This plate holds the rear bearing of a joint's motor shaft; 600 a year. Heights z run from the joint's running seam toward the cap. It enters through a Ø96 opening and seats at z 81.5, over a Ø77 bore. Windings end at z 78.5. The bearing, Ø37 × 7, starts at z 76, with a 0.8 mm spring washer, Ø36/33, above it. A spinning Ø34 encoder ring reaches down to z 85.2. On top, at z 86, stand a carrier (four M3 on Ø60.5 at 45, 135, 225 and 310°) and a sensor (two M2 at x 21.75, y ±10). Twelve M4 on Ø87, first at 15°, clamp the plate. Cables pass at 0° in a 14 mm wide groove outside radius 44, and at 180° around radius 33.5 with an 11.5 mm plug. Shaft thrust reaches 165 N. The carrier sheds electronics' heat into the plate.

Heat and alignment both matter here, so I use 6061-T6, which conducts well, and turn bearing seat and pilot on one axis. The pilot is Ø76.99 and 2 mm deep, which stays 1 mm off the windings.

The plate is Ø95.5, just small enough for the opening, and 4.5 mm thick. That leaves 2 mm of metal outside the M4 clearance holes, which is little, but the pilot keeps side load off the screws.

A Ø41 hub surrounds the bearing with a 2 mm wall. Above the spring a lip 0.8 mm thick closes in to Ø33; 165 N shears it at under 2 MPa. Over the lip a Ø36 recess clears the encoder ring.

Two notches, 14 mm wide and open to the edge, let finished leads be laid in from the side. One stops at radius 44, the other goes in to 26.5. The M3 and M2 holes are tapped right through.

The model, in CadQuery:

```python
"""Large rear plate."""

import math
import cadquery as cq

RING_PLAY = 0.01  # the least play of a spigot or pilot in its socket, h6 in H6, taken off the spigot
LEAD = 0.5  # lead-in chamfer
EDGE = 0.3  # broken edge
CLEAR = {2: 2.4, 2.5: 2.9, 3: 3.4, 4: 4.5, 5: 5.5, 6: 6.6, 8: 9}
RIM_WIDTH = 7
GROOVE_WIDTH = 14
GROOVE_WALL = 4
NOTCH_R, NOTCH_CORNER = 26.5, 3.2  # the floor of the notch for the motor's leads, which passes a finished plug, and the corners of both notches
GEAR_FACE = 1
SEAL_LIP, HUB_WALL = 1, 2
REAR_WEB, REAR_PILOT, REAR_SINK, REAR_LIP, REAR_PLAY, PRELOAD = 4.5, 2, 3, 0.8, 0.5, 0.8  # the rear plate just passes the rim
STATOR_SHOULDER = 1.5
RUN_GAP = 0.5
SHAFT_SEAL_WIDTH = 4
BEARING_D, BEARING_WIDTH = 37, 7
ENCODER_D = 34
RING_ROOM = 36
HEAD = (8.5, 14)
HEAD_GAP = 0.5
LUG_SCREW = 2
LUG_SPAN = 20
CARRIER_CIRCLE = 60.5
CARRIER_ANGLES = (45, 135, 225, 310)
CARRIER_SCREW = 3

D = 110
GEAR_LENGTH = 40
GEAR_CIRCLE, GEAR_COUNT, GEAR_SCREW = 87, 12, 4
STATOR, ROTOR, STACK, COIL = 80, 52, 20, 5

# the stack from the output to the rear plate
gear_end = GEAR_FACE + GEAR_LENGTH
front_bearing = gear_end + SHAFT_SEAL_WIDTH + SEAL_LIP
stack_end = front_bearing + BEARING_WIDTH + RUN_GAP + STACK
rear_seat = stack_end + COIL + 1 + REAR_PILOT
deck = rear_seat + REAR_WEB
rear_bearing = deck - REAR_SINK - BEARING_WIDTH
lead_r = (ROTOR + STATOR) / 4 + 0.5


def notch(floor, angle):
    """A cable way, open to the outside, so that a lead is laid in from the side."""
    return (
        cq.Workplane("XY")
        .box(D / 2, GROOVE_WIDTH, deck, centered=(False, True, False))
        .edges("|Z")
        .fillet(NOTCH_CORNER)
        .translate((floor, 0, 0))
        .rotate((0, 0, 0), (0, 0, 1), angle)
    )


# radii of the turned plate
seat = BEARING_D / 2
hub = seat + HUB_WALL
pilot = (STATOR - 2 * STATOR_SHOULDER - RING_PLAY) / 2
plate = (D - 2 * RIM_WIDTH - REAR_PLAY) / 2
room = RING_ROOM / 2
lip = (BEARING_D - 4) / 2
floor, under = rear_bearing + BEARING_WIDTH + PRELOAD, rear_seat - REAR_PILOT

result = (
    cq.Workplane("XZ")
    .polyline([
        (seat, rear_bearing + EDGE),
        (seat + EDGE, rear_bearing),
        (hub, rear_bearing),
        (hub, under),
        (pilot - EDGE, under),
        (pilot, under + EDGE),
        (pilot, rear_seat),
        (plate - LEAD, rear_seat),
        (plate, rear_seat + LEAD),
        (plate, deck - EDGE),
        (plate - EDGE, deck),
        (room + EDGE, deck),
        (room, deck - EDGE),
        (room, floor + REAR_LIP),
        (lip, floor + REAR_LIP),
        (lip, floor),
        (seat, floor),
    ])
    .close()
    .revolve(360, (0, 0, 0), (0, 1, 0))
)

# one notch for the harness, one for the motor's leads
result = result.cut(notch(STATOR / 2 + GROOVE_WALL, 0))
result = result.cut(notch(min(lead_r - 3, NOTCH_R), 180))

carrier_points = [
    (CARRIER_CIRCLE / 2 * math.cos(math.radians(angle)), CARRIER_CIRCLE / 2 * math.sin(math.radians(angle)))
    for angle in CARRIER_ANGLES
]
lug_x = ENCODER_D / 2 + HEAD_GAP + HEAD[0] / 2

# threads at the major diameter
result = (
    result.copyWorkplane(cq.Workplane("XY", origin=(0, 0, deck)))
    .polarArray(GEAR_CIRCLE / 2, 180 / GEAR_COUNT, 360, GEAR_COUNT)
    .hole(CLEAR[GEAR_SCREW])
    .pushPoints(carrier_points)
    .hole(CARRIER_SCREW)
    .pushPoints([(lug_x, LUG_SPAN / 2), (lug_x, -LUG_SPAN / 2)])
    .hole(LUG_SCREW)
)
```
